- Front end of a 400 W servo motor: it carries the front bearing, and the whole motor hangs from the machine by it. Stations x run rearward from the mounting plane.
- Machine: bore for a 50 h6 pilot, 3 mm long; 60 mm square face; four M5 screws on a 70 mm circle at 45°, with 8.5 mm heads put in from behind.
- Bearing 15 x 35 x 11 at x 3.5 to 14.5, with a 1.5 mm circlip behind it (groove 37 mm). Shaft seal 25 x 5 at x -3 to 2.
- Housing: end face at x 8.5, bore 55, sealed by a 1 mm O-ring; M3 threads on a 64 mm circle at 57° and every 90° on.
- Winding resin begins at x 17.9 inside 43 mm diameter, and at x 17 outside it.
- Loads: 239 N radial and 135 N axial at the bearing, 3.81 N m about the axis.
- Splash and dust outside; 20,000 a year.

Pilot, seal, bearing and housing spigot must share one axis, while the rest only has to be stiff and light. So it is die-cast in A380, painted, and turned on both sides, which leaves the flange face bright.

The flange is 6 mm thick at its corners. Behind them the body is fluted at R4.5, which gives the 8.5 mm screw heads room. The bearing boss is 41 mm outside and ends at x 17.5, clear of the resin; 2 mm of wall remains around the circlip groove. A pocket round the boss saves metal, and eight ribs about 2 mm thick tie the boss to the outer wall.

The shoulder is relieved inside about 30 mm, so the bearing rests on its outer ring. The spigot has 0.04 mm of play, and a groove 0.8 mm deep squeezes the O-ring by 20%. Notches 5.2 mm deep sink the M3 heads 2.2 mm below the mounting face.

The part in build123d (millimetres):

```python
"""Front shield. The brief's stations x lie along z here, from the mounting plane at z = 0; angles run anticlockwise from the x axis, seen from the rear."""

from functools import cache
from math import atan2, cos, degrees, hypot, radians, sin, tan
from build123d import *

FRAME, FRAME_R, EAR_T = 60, 4, 6
PILOT_D, PILOT_H = 50, 3
MOUNT_PCD, MOUNT_D, MOUNT_SINK = 70, 5.5, 6.5
FLUTE_R, RIB_R = 4.5, 2
HOUSING_X = 8.5
CASE_PCD, CASE_ANGLE = 64, 57
NOTCH_W, NOTCH_DEPTH = 6.6, 5.2
M3_CLEAR = 3.4
LEAD_IN = 0.3
STOCK = 0.5  # on the machined faces of the castings
DRAFT_OUT = 2
DRAFT_IN = 3.5
SPIGOT_D, SPIGOT_L, SPIGOT_PLAY = 55, 3, 0.04
GROOVE_W = 1.6
GROOVE_DEPTH = 0.8
FRONT_BEARING = (15, 35, 11, 21.4)
FRONT_BEARING_X = 3.5
CIRCLIP_X = FRONT_BEARING_X + FRONT_BEARING[2]
CIRCLIP_GROOVE_D = 37
CIRCLIP_GROOVE_W = 1.6
SEAL_D, SEAL_W = 25, 5
SEAL_STOP_D, BEARING_RELIEF_D = 22, 30
FRONT_BOSS_D, FRONT_BOSS_END, FRONT_POCKET_D, FRONT_POCKET_FLOOR = 41, 17.5, 50.6, 2
CAST_RIB_T = 2
CAST_R = 0.6


def polar(r, angle):
    return r * cos(radians(angle)), r * sin(radians(angle))


def lean(height, angle):
    return height * tan(radians(angle))


def on_circle(d, count, start=0):
    return [polar(d / 2, start + 360 * k / count) for k in range(count)]


def outline(corners, plane=Plane.XY):
    """A face through corners (x, y), or (x, y, radius) where they are rounded."""
    turning = sum(a[0] * b[1] - a[1] * b[0] for a, b in zip(corners, corners[1:] + corners[:1]))
    with BuildSketch(mode=Mode.PRIVATE) as sketch:
        Polygon(*[c[:2] for c in corners[::1 if turning > 0 else -1]], align=None)
        for x, y, radius in (c for c in corners if len(c) > 2):
            fillet(sketch.vertices().sort_by_distance((x, y, 0))[0], radius)
    return plane * sketch.sketch.face()


def drafted(face, height, angle):
    """The face extruded by height, with its walls leaning in by angle."""
    way = face.normal_at() * (1 if height > 0 else -1)
    with BuildPart(mode=Mode.PRIVATE) as prism:
        extrude(face, abs(height), dir=way)
        draft([wall for wall in prism.faces() if abs(wall.normal_at().dot(way)) < 0.5], Plane(face.center(), z_dir=way), angle)
    return prism.part


def half_section(corners):
    """The section (r, z) of a round piece."""
    return outline(corners, Plane.XZ)


def quarters(corners):
    return [(*polar(hypot(x, y), degrees(atan2(y, x)) + 90 * k), *radius) for k in range(4) for x, y, *radius in corners]


def notch(x, y, width, way, z):
    """A round-ended notch about a screw, open toward the angle way."""
    with BuildSketch(Plane.XY.offset(z), mode=Mode.PRIVATE) as sketch:
        with Locations(Location((x, y), way)):
            with Locations((width / 2, 0)):
                SlotCenterToCenter(width, width)
    return sketch.sketch.face()


FLUTE_AT = polar(MOUNT_PCD / 2, 45)[0] - FLUTE_R
BODY_CORNERS = quarters([(FRAME / 2, FLUTE_AT, RIB_R), (FLUTE_AT, FLUTE_AT, FLUTE_R), (FLUTE_AT, FRAME / 2, RIB_R)])
MOUNT_HOLES = on_circle(MOUNT_PCD, 4, 45)
CASE_HOLES = on_circle(CASE_PCD, 4, CASE_ANGLE)


def round_spigot(bore, face, way):
    """What is turned away round a spigot that stands on z = face and points along way."""
    r, root = (bore - SPIGOT_PLAY) / 2, bore / 2 - GROOVE_DEPTH
    steps = [(FRAME, 0), (root, 0), (root, GROOVE_W), (r, GROOVE_W), (r, SPIGOT_L - LEAD_IN), (r - LEAD_IN, SPIGOT_L), (FRAME, SPIGOT_L)]
    return half_section([(x, face + way * z) for x, z in steps])


@cache
def front_shield_casting():
    spigot_end, boss_end, seat = HOUSING_X + SPIGOT_L, FRONT_BOSS_END, FRONT_BEARING[1] / 2 - STOCK
    relief, stop, pilot, seal = FRONT_BEARING_X - STOCK, SEAL_W - PILOT_H - STOCK, PILOT_D / 2 + STOCK, SEAL_D / 2 - STOCK
    with BuildPart() as casting:
        add(drafted(outline(quarters([(FRAME / 2, FRAME / 2, FRAME_R)]), Plane.XY.offset(EAR_T)), -EAR_T - STOCK, DRAFT_OUT))
        add(drafted(outline(BODY_CORNERS, Plane.XY.offset(EAR_T)), HOUSING_X + STOCK - EAR_T, DRAFT_OUT))
        Cylinder(pilot, 2 * boss_end, mode=Mode.SUBTRACT)
        revolve(half_section([
            (seal, -PILOT_H), (pilot, -PILOT_H), (pilot + lean(PILOT_H, DRAFT_IN), -STOCK), (SPIGOT_D / 2 + STOCK + lean(SPIGOT_L, DRAFT_IN), HOUSING_X),
            (SPIGOT_D / 2 + STOCK, spigot_end), (FRONT_POCKET_D / 2, spigot_end),
            (FRONT_POCKET_D / 2 - lean(spigot_end - FRONT_POCKET_FLOOR, DRAFT_IN), FRONT_POCKET_FLOOR, 1),
            (FRONT_BOSS_D / 2 + lean(boss_end - FRONT_POCKET_FLOOR, DRAFT_OUT), FRONT_POCKET_FLOOR, 1), (FRONT_BOSS_D / 2, boss_end),
            (seat + STOCK / 2, boss_end), (seat - STOCK / 2, FRONT_BEARING_X + STOCK, 1), (BEARING_RELIEF_D / 2, FRONT_BEARING_X + STOCK),
            (BEARING_RELIEF_D / 2 - 1, relief, 1), (SEAL_STOP_D / 2 - STOCK, relief), (SEAL_STOP_D / 2 - 1.5 * STOCK, stop),
            (seal - lean(SEAL_W, DRAFT_IN), stop, 0.8)]), Axis.Z)
        with BuildSketch(Plane.XY.offset(FRONT_POCKET_FLOOR - STOCK)):
            with PolarLocations((FRONT_BOSS_D + FRONT_POCKET_D) / 4, 8):
                Rectangle((FRONT_POCKET_D - FRONT_BOSS_D) / 2 + 1, CAST_RIB_T + STOCK)
        extrude(amount=HOUSING_X - FRONT_POCKET_FLOOR, taper=DRAFT_IN)
        fillet(casting.edges(Select.NEW), CAST_R)
        for k, (x, y) in enumerate(CASE_HOLES):
            add(drafted(notch(x, y, NOTCH_W, 90 + 90 * k, -STOCK), NOTCH_DEPTH + STOCK, DRAFT_IN), mode=Mode.SUBTRACT)
    return casting.part


seat, seal, stop = FRONT_BEARING[1] / 2, SEAL_D / 2, SEAL_W - PILOT_H
with BuildPart() as shield:
    add(front_shield_casting())
    # Flange face and pilot, left bright
    revolve(half_section([(FRAME, 0), (PILOT_D / 2, 0), (PILOT_D / 2, LEAD_IN - PILOT_H), (PILOT_D / 2 - LEAD_IN, -PILOT_H), (FRAME, -PILOT_H)]),
            Axis.Z, mode=Mode.SUBTRACT)
    revolve(round_spigot(SPIGOT_D, HOUSING_X, 1), Axis.Z, mode=Mode.SUBTRACT)
    # Seal seat, bearing seat and circlip groove
    revolve(half_section([
        (0, -PILOT_H), (seal + LEAD_IN, -PILOT_H), (seal, LEAD_IN - PILOT_H), (seal, stop), (SEAL_STOP_D / 2, stop), (SEAL_STOP_D / 2, FRONT_BEARING_X),
        (seat, FRONT_BEARING_X), (seat, CIRCLIP_X), (CIRCLIP_GROOVE_D / 2, CIRCLIP_X), (CIRCLIP_GROOVE_D / 2, CIRCLIP_X + CIRCLIP_GROOVE_W),
        (seat, CIRCLIP_X + CIRCLIP_GROOVE_W), (seat, FRONT_BOSS_END - LEAD_IN), (seat + LEAD_IN, FRONT_BOSS_END), (0, FRONT_BOSS_END)]),
        Axis.Z, mode=Mode.SUBTRACT)
    with Locations(Plane.XY.reverse()):
        with Locations(*MOUNT_HOLES):
            CounterSinkHole(MOUNT_D / 2, MOUNT_SINK / 2, counter_sink_angle=90)
    with Locations(*CASE_HOLES):
        Hole(M3_CLEAR / 2)

result = shield.part
```
